- Holds two soft pieces, a suction mouth and a floor scraper, down on the base of a floor robot.
- Datum: body centre, front -y; heights from the base's inner floor.
- Mouth: flange 1.2 mm thick, x ±35, y -29 to -9.8. Its tube, 62 x 14 mm, rises through the clamp, between y = -26 and -12.
- Scraper: flange 1.2 mm thick, x ±36, y -9.4 to 1.
- Base: three bosses at x = -27, 0 and 27, y = -3.5; 4.7 mm high and across, for 2.3 x 6 mm thread-forming screws.
- Squeeze both flanges by about 0.15 mm, whatever the screw torque.
- Headroom: a dust bin passes at height 9.7, within x ±38.5 and behind to y = 3.5. Screw heads, 1.9 mm high, count.
- Quantity: 200,000 a year.

One piece over both flanges saves a second clamp and its screws. ABS is stiff enough to spread the pressure along each row of screws, and moulding forms the whole shape between two plain mould halves.

The plate is 74 x 32 x 1.8 mm, with an opening that follows the mouth's tube 0.2 mm clear. A raised, hollow bridge runs over each of two rows of three bosses, one behind the mouth and one before it. The roofs land on the bosses when the plate is 1.05 mm above the base, so beside the bridges each 1.2 mm flange is squeezed by 0.15 mm and tighter screws cannot crush it. The bridges also let the bosses be tall enough to hold a thread above a thin floor.

Each roof is 1.4 mm thick and tops out at height 6.1. With the screw heads that makes 8.0, under the bin's 9.7.

With screws behind the mouth only, the front edge would press by the plate's own stiffness. That is too little: the strips beside the opening are 5.8 mm wide, and without ribs about 1.4 N lifts their front ends by 0.15 mm, while squeezing the mouth's front flange that far takes some 90 N (62 x 3.8 mm on average, soft plastic of 3 MPa). The front would be squeezed by less than 0.01 mm instead of 0.15. The front row of screws, at y = -32, is there for this. Its bridge ends at y = -35, clear of the base's curb at -35.9, which leaves no room for a front wall, so it is open in front. Midway between its screws, 27 mm apart, it gives by about 0.04 mm, and the flange keeps a squeeze of about 0.11 mm there. On each side strip a rib 1.4 mm wide, up to height 6.1, joins the two bridges.

The price is three more screws in each robot, 600,000 a year. The base has only the rear bosses so far: its designer is asked for three more of the same height and width at x = -27, 0 and 27, y = -32.

The part in FreeCAD (millimetres):

```python
"""Clamp strip. Heights are taken from the ground; the base's inner floor lies at 8.8."""

import FreeCAD as App
import Part
from FreeCAD import Vector
from math import radians, tan

WALL, THIN = 1.8, 1.4
DRAFT = 1.0
LEAD = 0.3
SMALL_HOLE = 2.6
BASE_Z = 7
FLOOR_Z = BASE_Z + WALL
MOUTH_HALF = 30
MOUTH_BACK = -13
MOUTH_FRONT = -25
SOFT = 1.2  # wall of the mouth, and the scraper's flange
SCRAPER_HALF = 36
CLAMP_SCREWS, CLAMP_Z = [(x, y) for y in (-3.5, -32) for x in (-27, 0, 27)], 13.5  # a row behind the mouth and one before it


def lean(height, angle=DRAFT):
    return height * tan(radians(angle))


def slab(x0, x1, y0, y1, radius, z, inset=0.0):
    """The outline of a rounded rectangle at height z, drawn in by inset."""
    centres = [
        (x1 - radius, y0 + radius, 270),
        (x1 - radius, y1 - radius, 0),
        (x0 + radius, y1 - radius, 90),
        (x0 + radius, y0 + radius, 180),
    ]
    arcs = [Part.makeCircle(radius - inset, Vector(x, y, z), Vector(0, 0, 1), a, a + 90) for x, y, a in centres]
    edges = []
    for i, arc in enumerate(arcs):
        edges += [Part.makeLine(arcs[i - 1].Vertexes[-1].Point, arc.Vertexes[0].Point), arc]
    return Part.Wire(edges)


def prism(x0, x1, y0, y1, radius, z0, z1, draft=DRAFT):
    """A rounded block from z0 up or down to z1, narrowing by the draft."""
    bottom = slab(x0, x1, y0, y1, radius, z0)
    if not draft:
        return Part.Face(bottom).extrude(Vector(0, 0, z1 - z0))
    top = slab(x0, x1, y0, y1, radius, z1, lean(abs(z1 - z0), draft))
    return Part.makeLoft([bottom, top], True, True)


def holes(at, d, z0, z1):
    """Holes of diameter d from their mouth z0, which has a lead-in, down to z1."""
    tools = []
    for x, y in at:
        bore = Part.makeCylinder(d / 2, z0 - LEAD - z1, Vector(x, y, z1))
        lead_in = Part.makeCone(d / 2, d / 2 + LEAD, LEAD, Vector(x, y, z0 - LEAD))
        tools.append(bore.fuse(lead_in))
    return tools


def mouth(t, z0, z1, front=MOUTH_FRONT, half=MOUTH_HALF, bow=3):
    a = Vector(half + t, front + bow - t, z0)
    b = Vector(half + t, MOUTH_BACK + t, z0)
    c = Vector(-half - t, MOUTH_BACK + t, z0)
    d = Vector(-half - t, front + bow - t, z0)
    arc = Part.Arc(d, Vector(0, front - t, z0), a).toShape()
    outline = Part.Wire([Part.makeLine(a, b), Part.makeLine(b, c), Part.makeLine(c, d), arc])
    solid = Part.Face(outline).extrude(Vector(0, 0, z1 - z0))
    corners = [e for e in solid.Edges if e.BoundBox.ZLength > (z1 - z0) / 2]
    return solid.makeFillet(1.5 + t, corners)


def make_clamp_strip():
    low, y, front = FLOOR_Z + SOFT - 0.15, CLAMP_SCREWS[0][1], CLAMP_SCREWS[-1][1]  # it squeezes both soft flanges
    p = prism(-SCRAPER_HALF - 1, SCRAPER_HALF + 1, MOUTH_FRONT - 5, 2, 3, low, low + WALL, 0)
    # A frame round the mouth: a hollow bridge over each row of bosses, the front one open towards the curb, and a rib on each side
    p = p.fuse(prism(-33, 33, front - 3, y + 4.4, 3, low, CLAMP_Z + THIN)).removeSplitter()
    p = p.cut(prism(-31.6, 31.6, front + 4.4, y - 4.4, 1.5, CLAMP_Z + THIN, low + WALL))
    p = p.cut(prism(-31.5, 31.5, y - 2.9, y + 2.9, 1.5, low, CLAMP_Z))
    p = p.cut(prism(-31.5, 31.5, front - 5, front + 2.9, 1.5, low, CLAMP_Z))
    p = p.cut(mouth(SOFT, low, low + WALL))
    p = p.cut(holes(CLAMP_SCREWS, SMALL_HOLE, CLAMP_Z + THIN, CLAMP_Z))
    return p.removeSplitter()


result = make_clamp_strip()
Part.show(result)
```
